The tipping deck of a stair carrier swings on two pins, and each pin's 22 mm spigot needs a seat on the inner face of a 5 mm steel chassis wall, at x 550, z 209 (mm, from the floor midway between the axles). There the wall ends in an ear of 30 mm radius about the pin, its top edge falls at 35 degrees toward the rear, its front edge is at x 580, and a folded cross member meets it with its top at z 162 and its front face at x 542; the deck's hinge boss ends 11 mm from the wall, and a washer and shim take 2.5 mm of that. The spigot is 7.5 mm long with a 0.6 mm chamfer at its end, and an M14 bolt through a 15 mm hole in the wall draws the pin's 30 mm shoulder, chamfered likewise, against the seat. Up to 24 kN acts on the pin 22 mm inboard of the wall, and 600 seats are needed a year.

The seat has 8.5 mm of room, so I use 8 mm plate and leave 0.5 mm of play. The hole's lead-ins and the spigot's end leave 6.3 mm in contact, so the spigot's bearing pressure is 24,000 / (22 × 6.3) = 173 MPa, about half the yield strength of S355.

The load also acts 22 − 8 = 14 mm from the plate's face, and the middle of the spigot's contact lies 0.6 + 6.3 / 2 = 3.75 mm behind that face, which makes 24 × 17.75 = 426 N m. The spigot is too short to take that; the bolt does, by holding the shoulder against the plate. With the shoulder's edge 14.4 mm from the axis, this asks at least 426 / 0.0144 = 30 kN of the bolt, so it must be of class 8.8 and tightened to about 50 kN.

The plate follows the wall's ear, with 19 mm of metal round the hole. It stands on the cross member from x 495 forward, so weight that rests on the hinge also presses on that member. In front of the member it reaches down to z 138, which lengthens the weld to the wall.

It is laser-cut. The hole is reamed while the plate is flat, with a 0.6 mm lead-in at both ends, and a jig keeps the two holes in line during welding: a 14 mm bar through both walls, with a loose 22 mm bush on it in each doubler. A solid 22 mm bar would be trapped, as the walls' holes are only 15 mm.

The model, in CadQuery:

```python
"""Hinge doubler, drawn flat: x is as in the brief, y is the height above the floor, and z is the plate's thickness."""

import math
import cadquery as cq

AXLE_X = 500
AXLE_Z = 102
END_R = 80
END_X = AXLE_X + END_R
HINGE_X, HINGE_Z, EAR_R, EAR_SLOPE = 550, 209, 30, 35
DOUBLER_T, DOUBLER_X, DOUBLER_FOOT = 8, 495, 138
CROSS_X1 = 542
CROSS_H = 120
CROSS_TOP = AXLE_Z + CROSS_H / 2
LEAD_IN = 0.6
PIVOT_SPIGOT = 22

EAR_TANGENT = (HINGE_X - EAR_R * math.sin(math.radians(EAR_SLOPE)), HINGE_Z + EAR_R * math.cos(math.radians(EAR_SLOPE)))
EAR_RISE = math.tan(math.radians(EAR_SLOPE))
EAR_CORNER = (END_X, EAR_TANGENT[1] + (END_X - EAR_TANGENT[0]) * EAR_RISE, EAR_R)

# Corners (x, y), or (x, y, radius) where they are rounded
corners = [
    (DOUBLER_X, CROSS_TOP),
    (CROSS_X1 + 1, CROSS_TOP),
    (CROSS_X1 + 1, DOUBLER_FOOT, 4),
    (END_X, DOUBLER_FOOT, 4),
    EAR_CORNER,
    (DOUBLER_X, EAR_TANGENT[1] - (EAR_TANGENT[0] - DOUBLER_X) * EAR_RISE, 6),
]

# The plate, and its fitting hole with a lead-in at both ends
doubler = (
    cq.Workplane("XY")
    .polyline([c[:2] for c in corners])
    .close()
    .extrude(DOUBLER_T)
    .faces(">Z")
    .workplane(origin=(HINGE_X, HINGE_Z, DOUBLER_T))
    .hole(PIVOT_SPIGOT)
    .edges("%CIRCLE")
    .chamfer(LEAD_IN)
)

for x, y, radius in (c for c in corners if len(c) == 3):
    doubler = (
        doubler.edges("|Z")
        .edges(cq.selectors.NearestToPointSelector((x, y, DOUBLER_T / 2)))
        .fillet(radius)
    )

result = doubler
```
